We need the port half of the hull for a 3 kg FPV aircraft that is thrown by hand and lands on its keel with up to 120 N; 3,000 a year. Coordinates run to port from the mid-plane, aft from the pod's middle and up from the underside of a 0.5 mm skid that is glued beneath the keel. The half closes round a plywood frame whose side lies 21 mm to port, and three formers of 57.9 mm radius at −212, 14 and 212 aft, centred 92 up. At 290 up, a 32 mm motor tube leaves forward and a 20 mm boom aft. The wing root, −100 to 140 aft, meets it 62 to port, with an 11.85 mm joiner at −25 aft, 310 up, and a 6 mm pin at 62 aft, 302 up. End rings of 137.1 mm least bore slip 12 mm over both ends, from ±240 aft. A 345 × 101 mm hatch of 70 mm outer radius, centred on the pod, has magnets at ±165.5 aft. Each end ring has a pad inside, 15.4 mm wide, at 92 up. A 14 × 3 mm plywood tongue reaches into the wing at −6 aft, from 303 up, and two servo leads with 10 × 3.8 mm sockets pass the root at 14 aft, 306 up. An M3 bolt crosses the boom at 36 aft. On the mid-plane stand a 32 × 70 × 14 mm speed controller, held by 1 mm thick ties, at −159 aft from 147 up, and a 22 × 22 × 8 mm satellite receiver at 0 aft from 331.5 up.

Frame and motor tube must be laid in before the hull closes, so it parts on the mid-plane; boom and joiner are pushed in later. Steam-moulded EPO foam suits 3,000 of these large, light shells: one core forms the hollow and every seat inside.

The pod is 140 mm across with a 6 mm wall. Local seats of 58 mm radius meet the formers, and a channel follows the frame's outline. A pylon, blended at 25 mm radius, joins pod to wing, and a fairing narrows to the wing's root section. Cones at the joiner's and pin's holes lead them in. The centre body ends at 14 mm radius aft and 20.5 mm forward. Round the boom's mouth of 11 mm radius and the motor tube's of 17.5 mm, this leaves a foam rim 3 mm thick, the least that the beads fill; ends of 13 and 20 mm would leave only 2 and 2.5 mm. The starboard half's designer is asked for the same two end radii, so that the halves meet flush.

Together, the two halves form a flat keel, 44 × 452 mm, which spreads 120 N to about 6 kPa. At each end, a band of 68.5 mm radius enters the ring with at least 0.05 mm to spare.

The hatch has a 0.5 mm gap all round and rests on ledges 15 mm wide at its ends and 7 mm along its sides. A 28 × 15 mm notch lets a finger hook behind it.

The part in build123d (millimetres):

```python
"""Port fuselage."""

import functools
import math
from build123d import *

SPAN = 2000
THRUST_Z = 290
GLUE = 0.1  # room for glue round a bonded piece
PLY, CUT_PLAY = 3, 0.25  # play of a tube in a laser-cut hole
POD_Z, POD_R, POD_END = 92, 70, 240
POD_WALL = 6
SEAT_R = 58  # ledges for the hatches and seats for the ring formers
HATCH_Y = 173
HATCH_Z = 51
HATCH_LEDGE = (15, 7)  # width of the ledges at a hatch's ends and along its sides
NOTCH, NOTCH_Y, NOTCH_Z = (28, 15), 130, 42.5  # a fingertip goes through it and hooks behind the hatch
MAGNET_D, MAGNET_T, MAGNET_Y = 8, 3, 165.5
SKID_T, KEEL_R = 0.5, 12
KEEL = [(SKID_T, 44, 452), (14, 51, 464), (34, 76, 479)]  # z, width, length
BAND, BAND_WALL = 12, 1.3
EAR_W = 12
PYLON_Y, PYLON_CHORD, PYLON_T, PYLON_BLEND = 13, 228, 58, 25
BODY = [(-140, 20.5), (-128, 27), (-105, 37), (-65, 47), (-10, 51), (50, 47), (110, 35), (155, 22), (184, 14)]  # y, radius; both ends leave a 3 mm rim round their tube's mouth
BODY_WALL = 5
INLET_D, INLET_Z = 7, 238
WELL_D, WELLS_Y = 14, (-2, 36)  # under the wing's root: an outlet for air, and the way to the boom's bolt
STUB = [(10, 10), (34, 4.5), (48, 1.3), (62, 0)]  # x, and how far the root fairing stands proud of the wing
ROOT_X = STUB[-1][0] + PLY
TUBE_D = 32
TUBE_Y = (-328, -40)
BOOM_D = 20
BOOM_Y = (14, 889)
MAIN_SPAR_BORE = 12
JOINER_D = MAIN_SPAR_BORE - 0.15
JOINER_Y = -25
JOINER_Z = 310
PIN_D = 6
PIN_Y = 62
PIN_Z = 302
TRAILING_EDGE = 3  # the thinnest edge that the beads fill
WING = [
    (ROOT_X, -100, 140, 305.5, 293, 26.5, 6),
    (380, -100, 140, 305.5, 293, 26.5, 6),
    (860, -78, 129, 312.5, 309.5, 20, 4),
    (910, -66, 125, 313.5, 311, 18, 3.5),
    (950, -45, 117, 315, 313, 15, 3),
    (976, -20, 105, 317, 316, 11.5, 2),
    (992, 8, 90, 319, 318.5, 7.5, 1),
    (SPAN / 2, 36, 72, 320.5, 320.5, 3.5, 0.5),
]
LEAD_Y = 14
LEAD_Z = 306
TONGUE_Y = -6
TONGUE_Z = 303
TONGUE_W = 14
FRAME_X = 18
RINGS_Y = (-212, 14, 212)
RAIL_Z = (132, 148)
RAIL_END = 218
ESC, ESC_Y, ESC_Z = (32, 70, 14), -159, 147  # its fins lie in a window of the pod's crown, in the propeller's stream
TIE_T = 1
GPS, GPS_AT = (22, 22, 8), (0, 0, 331.5)
X, Y, Z = Vector(1, 0, 0), Vector(0, 1, 0), Vector(0, 0, 1)
CUT = Mode.SUBTRACT


def across(y, z=0):
    """A sketch plane square to the line of flight, facing forward."""
    return Plane((0, y, z), x_dir=X, z_dir=-Y)


def block(x0, x1, y0, y1, z0, z1):
    return Solid.make_box(x1 - x0, y1 - y0, z1 - z0, Plane((x0, y0, z0)))


def rod(d, start, end):
    way = Vector(end) - Vector(start)
    return Solid.make_cylinder(d / 2, way.length, Plane(start, z_dir=way))


def pod_bore(r, y0, y1):
    return Solid.make_cylinder(r, y1 - y0, Plane((0, y0, POD_Z), x_dir=-X, z_dir=Y))


def foil_point(row, f, side, edge=TRAILING_EDGE):
    """The point at the share f of the chord on the upper (1) or lower (-1) side of a NACA four-digit section."""
    x, y0, y1, z0, z1, thick, camber = row
    half = 5 * thick * (0.2969 * math.sqrt(f) - 0.126 * f - 0.3516 * f**2 + 0.2843 * f**3 - 0.1036 * f**4) + edge / 2 * f
    half = max(half, edge / 2 * min(1, 10 * math.sqrt(f)))  # a thin section's nose is as blunt as its trailing edge
    bow = camber * (1 - ((f - 0.4) / (0.4 if f < 0.4 else 0.6)) ** 2)
    return Vector(x, y0 + f * (y1 - y0), z0 + f * (z1 - z0) + bow + side * half)


def curve(points):
    return Edge.make_spline(points, parameters=list(range(len(points))))


def foil(row, edge=TRAILING_EDGE):
    points = [foil_point(row, (k / 10) ** 2, math.copysign(1, k), edge) for k in range(-10, 11)]
    return Face(Wire([curve(points), Edge.make_line(points[-1], points[0])]))


def along_spar(x):
    return Vector(x, JOINER_Y, JOINER_Z)


def pylon(wall=0):
    with BuildPart() as strut:
        with BuildSketch(Plane.XY.offset(POD_Z)):
            with BuildLine():
                turns = [k * math.pi / 12 for k in range(24)]
                Spline([(-(PYLON_T / 2 - wall) * math.cos(a) * (1 - 0.15 * math.sin(a)), PYLON_Y + (PYLON_CHORD / 2 - 2 * wall) * math.sin(a)) for a in turns], periodic=True)
            make_face()
        extrude(amount=THRUST_Z - POD_Z, dir=Z)
    return strut.part


def centre_body(rows, wall=0):
    with BuildPart() as body:
        with BuildSketch(Plane.XY.offset(THRUST_Z)):
            with BuildLine():
                line = Spline([(wall - r, y) for y, r in rows])
                Polyline(line @ 1, (0, rows[-1][0]), (0, rows[0][0]), line @ 0)
            make_face()
        revolve(axis=Axis((0, 0, THRUST_Z), Y))
    return body.part


def hatch_prism(y_gap, z_gap):
    """The outline of a hatch, smaller by the gaps, drawn out through the port side."""
    with BuildPart() as prism:
        with BuildSketch(Plane.YZ):
            with Locations((0, POD_Z)):
                RectangleRounded(2 * (HATCH_Y - y_gap), 2 * (HATCH_Z - z_gap), 7 - min(z_gap, 2))
        extrude(amount=POD_R + 5)
    return prism.part


def magnet_pockets():
    x = POD_R - POD_WALL
    return [rod(MAGNET_D + GLUE, (x - MAGNET_T, y, POD_Z), (x + MAGNET_T, y, POD_Z)) for y in (-MAGNET_Y, MAGNET_Y)]


def finger_notch(y, rim=0):
    with BuildPart() as notch:
        with BuildSketch(Plane.YZ.offset(26)):
            with Locations((y, NOTCH_Z)):
                RectangleRounded(*(size + 2 * rim for size in NOTCH), 5 + rim)
        extrude(amount=POD_R)
    return notch.part


def lead_in(d, mouth, way, flare=2):
    """A cone at the mouth of a hole in foam that a tube is pushed into."""
    return Solid.make_cone(d / 2 + flare, d / 2, 4, Plane(mouth, z_dir=way))


@functools.cache
def fuselage_skin():
    """The outside of the port half."""
    root = WING[0]
    with BuildPart() as skin:
        add([pod_bore(POD_R, -POD_END, POD_END), pylon(), centre_body(BODY)])
        for low, high in ((POD_Z + POD_R - 15, POD_Z + POD_R + 1), (THRUST_Z - 60, THRUST_Z - 15)):
            fillet([e for e in skin.edges() if low < e.bounding_box().min.Z and e.bounding_box().max.Z < high and e.bounding_box().size.X > 1], PYLON_BLEND)
        loft([foil((x, root[1] - proud, root[2] + 2 * proud, *root[3:5], root[5] + 2 * proud, root[6])) for x, proud in STUB])
        for z, width, length in KEEL:
            with BuildSketch(Plane.XY.offset(z)):
                RectangleRounded(width, length, KEEL_R)
        loft()
        add(pod_bore(POD_R - BAND_WALL - 0.2, -POD_END - BAND, POD_END + BAND))
        split(bisect_by=Plane.YZ)
        add(hatch_prism(0, 0) - pod_bore(POD_R - POD_WALL, -POD_END, POD_END), mode=CUT)
        for y in (-HATCH_Y, HATCH_Y):  # the hatch's seam runs on over the top
            add(block(0, POD_R, y - 0.6, y + 0.6, POD_Z + HATCH_Z - 6, POD_Z + POD_R + 1) - pod_bore(POD_R - 0.8, -POD_END, POD_END), mode=CUT)
        add(magnet_pockets(), mode=CUT)
        add([rod(WELL_D, (FRAME_X + PLY, y, THRUST_Z), (ROOT_X, y, THRUST_Z)) for y in WELLS_Y], mode=CUT)
        add([lead_in(d, (STUB[-1][0], y, z), -X) for d, y, z in ((PIN_D, PIN_Y, PIN_Z), (JOINER_D, JOINER_Y, JOINER_Z))], mode=CUT)
        for way in (-1, 1):  # notches for the end rings' pads
            add(block(0, POD_R, *sorted((way * POD_END, way * (POD_END + BAND))), POD_Z - EAR_W / 2 - 2, POD_Z + EAR_W / 2 + 2), mode=CUT)
    return skin.part


def side_plate_outline():
    low, high = RAIL_Z
    fore = [(-RAIL_END, low), (-RAIL_END, high), (-68, high), (-50, 166), (-50, 254), (-98, 270), (-98, 312), (-36, 323), (-14, 323)]
    aft = [(72, 311), (116, 303), (116, 277), (52, 262), (52, 166), (70, high), (RAIL_END, high), (RAIL_END, low)]
    return (fore + aft)[::-1]


@functools.cache
def fuselage_room():
    """What the core of the port half forms: bays, ledges and the seats of frame and tubes."""
    reach = POD_END + BAND + 5
    with BuildPart() as ledges:
        add(hatch_prism(-5, -8))
        add(block(0, 31, -reach, reach, 0, 200), mode=CUT)
        add([block(0, POD_R, y - 5, y + 5, 0, 200) for y in RINGS_Y])
        add(pod_bore(SEAT_R, -reach, reach), mode=CUT)
    with BuildPart() as room:
        add(pod_bore(POD_R - POD_WALL, -reach, reach))
        with BuildSketch(across(RINGS_Y[2] - 5)):  # the trough in the keel
            Polygon((-17, 6), (17, 6), (26, 38), (-26, 38), align=None)
        extrude(amount=RINGS_Y[2] - RINGS_Y[0] - 10)
        add(ledges.part, mode=CUT)
        add(hatch_prism(*HATCH_LEDGE) & pod_bore(POD_R - POD_WALL, -reach, reach))
        add([pylon(BODY_WALL), centre_body(BODY[2:-1], BODY_WALL + 0.5)])
        add(block(-POD_R, POD_R, GPS_AT[1] - 16, GPS_AT[1] + 16, GPS_AT[2] - 5, 400), mode=CUT)
        add(Pos(GPS_AT) * block(0, GPS[0] / 2 + GLUE, -GPS[1] / 2 - GLUE, GPS[1] / 2 + GLUE, 0, 15))  # the satellite receiver's pocket, open to the sky
        add(Pos(GPS_AT) * block(0, 4.5, -4, 5, -10, 0))
        with BuildSketch(Plane.YZ):
            Polygon(*side_plate_outline(), align=None)
            offset(amount=2 * GLUE, kind=Kind.INTERSECTION)
        extrude(amount=FRAME_X + PLY + GLUE)
        with BuildSketch(Plane.YZ):  # the wing's plugs are drawn out through this opening, and stowed behind it
            with Locations((LEAD_Y + 8, LEAD_Z - 0.25)):
                RectangleRounded(34, 11, 2)
            with Locations((TONGUE_Y, TONGUE_Z + PLY / 2)):
                Rectangle(TONGUE_W + 4 * GLUE, PLY + 4 * GLUE)
        extrude(amount=STUB[-1][0])
        with BuildSketch(Plane.XY.offset(ESC_Z)):  # the window for the speed controller's fins
            with Locations((0, ESC_Y)):
                Rectangle(ESC[0] + 2 * TIE_T + 0.4, ESC[1] + 2)
        extrude(amount=ESC[2] + 5)
        add(rod(TUBE_D + GLUE, (0, BODY[0][0] - 5, THRUST_Z), (0, TUBE_Y[1], THRUST_Z)))
        add(rod(TUBE_D + 3, (0, BODY[0][0] - 5, THRUST_Z), (0, BODY[0][0] + 3, THRUST_Z)))
        add([rod(BOOM_D + CUT_PLAY, (0, BOOM_Y[0], THRUST_Z), (0, BODY[-1][0] + 5, THRUST_Z)), lead_in(BOOM_D, (0, BODY[-1][0], THRUST_Z), -Y, flare=1)])
        add(rod(JOINER_D + 3 * GLUE, along_spar(0), along_spar(STUB[-1][0])))
        add(rod(PIN_D + 3 * GLUE, (0, PIN_Y, PIN_Z), (STUB[-1][0], PIN_Y, PIN_Z)))
        add(rod(INLET_D, (0, BODY[0][0] + 25, INLET_Z), (0, 0, INLET_Z)))
        split(bisect_by=Plane.YZ)
    return room.part


@functools.cache
def fuselage_half():
    with BuildPart() as half:
        add(fuselage_skin())
        add(fuselage_room(), mode=CUT)
    return half.part


with BuildPart() as half:
    add(fuselage_half())
    add(finger_notch(NOTCH_Y), mode=CUT)

result = half.part
```
